This piece closes one end of a magnet piston in a 6 mm bore, carries its seal and guide ring, and clamps the stack. Quantity: 3,000 a year, two per piston.

Datum is the stack's end face.

- A 2.5 mm plain shaft stands out 1.4 mm, followed by an M2 thread from 2.2 to 5.5 mm.
- The guide ring has a 4.2 mm bore, is 2.5 mm long and 5.92 mm outside, and lies next to the stack.
- The seal is a 6 × 3 × 2 mm U-cup, which wants a groove of 3 mm diameter and 2.5 mm width. Its lips face away from the stack.
- At the end of the stroke the tube's cap is 11.6 mm away. Keep 2 mm of that free for overtravel.

Thrust is 15.5 N, proof pressure 8.3 bar. It must be non-magnetic, and no air may pass through it.

Brass is non-magnetic and lets me turn, ream and tap the piece in one chucking, so bore and outside run true. It is then slotted and nickel-plated.

A reamed pilot, 2.53 mm across and 1.8 mm deep, centres it on the plain shaft; the M2 thread behind only clamps. The hole is blind, so air cannot leak along the shaft.

A 4.17 mm step, 2.6 mm long, holds the guide ring with 0.1 mm of end play. The body is 5.7 mm, 0.15 mm off the bore, so the ring touches first. The seal's groove starts 4 mm from the stack. It lies over the thread, where 0.5 mm of brass remains: the thinnest wall here.

The crown beyond is 2 mm long, with a 0.3 mm chamfer for drawing the seal over and a 0.8 mm driver slot. At 8.5 mm overall, 3.1 mm stays free before the cap.

The model, in OpenSCAD:

```openscad
// Piston end. z = 0 bears on the stack.

$fn = 96;
eps = 0.01;

PITCH = 0.4;
LEAD_IN = 0.3;
CUP_D = 3;
CUP_GROOVE_W = 2.5;
SHAFT_M = 2;
PISTON_D = 5.7;
PISTON_L = 8.5;
PISTON_GROOVE_AT = 4;
PISTON_SLOT = [0.8, 0.8];
PISTON_STEP = 4.17;
PISTON_STEP_L = 2.6;
PISTON_THREAD = 6.2;
PISTON_DRILL = 6.9;
// diameter and depth: reamed, it centres the piston end on the shaft's plain part
PISTON_PILOT = [2.53, 1.8];
PISTON_PILOT_DRILL = [2.4, 2.3];

// A hole from z = 0 upwards.
module hole(d, depth) {
    translate([0, 0, -eps])
        cylinder(d = d, h = depth + eps);
}

// A blind thread and its tap drill.
module tapped(m, pitch, thread, drill) {
    hole(m, thread);
    hole(m - pitch, drill);
}

// A round piece from the (diameter, z) corners of half its section.
module turned(corners) {
    rotate_extrude()
        polygon([for (p = corners) [p[0] / 2, p[1]]]);
}

// A screwdriver slot (width, depth) along X.
module driver_slot(top, size) {
    translate([-5, -size[0] / 2, top - size[1]])
        cube([10, size[0], size[1] + eps]);
}

module piston_end() {
    groove = PISTON_GROOVE_AT;
    c = LEAD_IN;
    difference() {
        turned([
            [0, 0],
            [PISTON_STEP, 0],
            [PISTON_STEP, PISTON_STEP_L],
            [PISTON_D, PISTON_STEP_L],
            [PISTON_D, groove],
            [CUP_D, groove],
            [CUP_D, groove + CUP_GROOVE_W],
            [PISTON_D, groove + CUP_GROOVE_W],
            [PISTON_D, PISTON_L - c],
            [PISTON_D - 2 * c, PISTON_L],
            [0, PISTON_L]
        ]);
        tapped(SHAFT_M, PITCH, PISTON_THREAD, PISTON_DRILL);
        hole(PISTON_PILOT_DRILL[0], PISTON_PILOT_DRILL[1]);
        hole(PISTON_PILOT[0], PISTON_PILOT[1]);
        driver_slot(PISTON_L, PISTON_SLOT);
    }
}

piston_end();
```
